Under the top hatch of a small unmanned aircraft, a shelf carries the power board, the arming socket and the charge socket. Stations are mm aft of the nose tip; x is from the centre plane, positive to starboard.

1. It spans two frames whose facing sides are at stations 493 and 631. Each is 3 mm thick and has two slots, 3.2 mm wide, for 12 mm tabs at x = ±22. The mounting face lies 41 mm above the body axis.
2. M3 screws, driven from above only: board at x = ±30, stations 541 and 625; arming socket at x = ±10.5, station 515; charge socket at x = −25, stations 505.5 and 532.5.
3. A duct of radius 33 runs below. Cables pass on both sides beyond x = ±40.
4. Pulling the arming plug by hand: 50 N upwards.
5. It must not short the board.
6. Quantity: 50 a year.

A flat, insulating part with tabs at both ends suits routed phenolic laminate. Aluminium would be as easy to cut but would lie close under the board's live solder pins.

The shelf is 3 mm thick and 68 mm wide, and its shoulders stand 138 mm apart, so it also sets the distance between the frames while the glue dries. Round reliefs beside each tab let the shoulders seat fully.

Nobody can hold a nut underneath once the body is closed. The eight screw places are therefore 4.2 mm holes for press-in nuts, fitted from below so that the screws pull them tighter.

A window of 44 x 80 mm under the board saves about 14 g. It leaves two strips of 12 mm. A 50 N pull at station 515 puts about 700 N mm where the strips begin: 700 / (24 x 3² / 6) = 19 MPa, well within the laminate's strength.

CAD program (FreeCAD, mm):

```python
"""Power shelf. X is to starboard and Y is the station; the mounting face is at Z = 0, and Z points down, to the duct."""

import FreeCAD as App
import Part
from FreeCAD import Vector

SLIP = 0.2  # play of printed and routed fits
BROACH_D = 4.2  # hole for a KF2 broaching nut
SHELL_SEAM = 480  # station of a joint in the body's skin; the front frame stands LAP behind it
LAP = 10
FRONT_SPAR = (10, 642)
SOCKET_AXIS = 8
SHEET = 3
SLOT = SHEET + SLIP
FRAME_1 = SHELL_SEAM + LAP
FRAME_2 = FRONT_SPAR[1] - SOCKET_AXIS - SHEET
LONG_SHELF_W = 68
LONG_TABS = ((-22, 12), (22, 12))
ARMING, CHARGER = (0, 515, 10.5, 0), (-25, 519, 0, 13.5)
BOARD_AT = 583
BOARD_HOLES = tuple((x, y) for x in (-30, 30) for y in (-42, 42))


def window(x, y, width, height, r=4.0):
    box = Part.makeBox(width, height, SHEET, Vector(x - width / 2, y - height / 2, 0))
    corners = [e for e in box.Edges if abs(e.BoundBox.ZLength - SHEET) < 0.01]
    return box.makeFillet(r, corners)


def holes(places, d):
    return [Part.makeCylinder(d / 2, SHEET, Vector(x, y, 0)) for x, y in places]


def tab(x, y, way, width, length=SHEET):
    """A tab on the edge at y, with a relief in each shoulder for the cutter."""
    left, right = x - width / 2, x + width / 2
    tip = y + way * length
    bottom = y - way * SLOT / 2
    sides = Part.makePolygon([Vector(left, y, 0), Vector(left, tip, 0), Vector(right, tip, 0), Vector(right, y, 0)])
    reliefs = [Part.Arc(Vector(a, y, 0), Vector(a + SLOT / 2, bottom, 0), Vector(a + SLOT, y, 0)).toShape()
               for a in (left - SLOT, right)]
    return [reliefs[0]] + sides.Edges + [reliefs[1]]


def tabbed_edge(y, way, width, tabs, length=SHEET):
    """The edge of the shelf at y, from port to starboard, with its tabs."""
    edges = []
    start = -width / 2
    for x, wide in tabs:
        shoulder = wide / 2 + SLOT
        edges.append(Part.makeLine(Vector(start, y, 0), Vector(x - shoulder, y, 0)))
        edges += tab(x, y, way, wide, length)
        start = x + shoulder
    edges.append(Part.makeLine(Vector(start, y, 0), Vector(width / 2, y, 0)))
    return edges


def unit_holes(*units):
    """The x and station of each screw of the units on a shelf."""
    return [(x + way * dx, station + way * dz) for x, station, dx, dz in units for way in (-1, 1)]


BOARD_SCREWS = [(x, BOARD_AT - y) for x, y in BOARD_HOLES]
front = FRAME_1
rear = FRAME_2
width = LONG_SHELF_W
tabs = (LONG_TABS, LONG_TABS)
nuts = unit_holes(ARMING, CHARGER) + BOARD_SCREWS
windows = [(0, BOARD_AT, 44, 80)]
tongue = SHEET

port, starboard = [Part.makeLine(Vector(x, front + SHEET, 0), Vector(x, rear, 0)) for x in (-width / 2, width / 2)]
outline = tabbed_edge(front + SHEET, -1, width, tabs[0])
outline.append(starboard)
outline += reversed(tabbed_edge(rear, 1, width, tabs[1], tongue))
outline.append(port)

shelf = Part.Face(Part.Wire(outline)).extrude(Vector(0, 0, SHEET))
shelf = shelf.cut(holes(nuts, BROACH_D))
for size in windows:
    shelf = shelf.cut(window(*size, 6))

result = shelf
Part.show(result)
```
